A plastic cap closes the rear of a robot joint, a round aluminium housing 150 mm across whose rim is cut at 20° to the square and is 3.6 mm wide, and this seal must keep flour and splashes out to IP54. With its six screws tight, the cap leaves 1.35 mm between the housing's rim and its own land, which is 3 mm wide and runs inward from the housing's outside; a skirt surrounds the land. The cap comes off for service and must keep its seal with it; 8,000 are needed a year.

A soft seal is needed, because six screws in a plastic cap can't press a hard one evenly round a slanted rim. Closed-cell foam, 2 mm thick, is squeezed to 1.35 mm, about a third of its thickness.

A round barrel cut at 20° has an elliptical rim. The outside is therefore 159.6 x 150 mm (150 divided by cos 20° is 159.6), and the inside 153.2 x 144 mm. That makes the strip 3 mm wide at the sides and 3.2 mm at the ends of the long axis, where the slant stretches the cap's land as much, and it stops 0.6 mm short of the rim's inner edge.

The ring is flat and of one thickness, so a steel-rule die cuts it from sheet in one stroke. The sheet has an adhesive back, which holds the seal on the cap when that comes off. The cap's skirt centres it, so it needs no holes or tabs.

The model, in CadQuery:

```python
"""Large cap gasket."""

import math
import cadquery as cq

GASKET = 2
CAP_LAND = 3

r = 75
shallow, deep = 13, 67.5


def gasket_edges(r, shallow, deep):
    """Half axes of the gasket's outer and inner ellipse. The cap's skirt locates it, and its adhesive back holds it on the land."""
    lean = math.atan2(deep - shallow, 2 * r)
    return [(edge_r / math.cos(lean), edge_r) for edge_r in (r, r - CAP_LAND)]


outer, inner = gasket_edges(r, shallow, deep)

result = cq.Workplane("XY").ellipse(*outer).ellipse(*inner).extrude(GASKET)
```
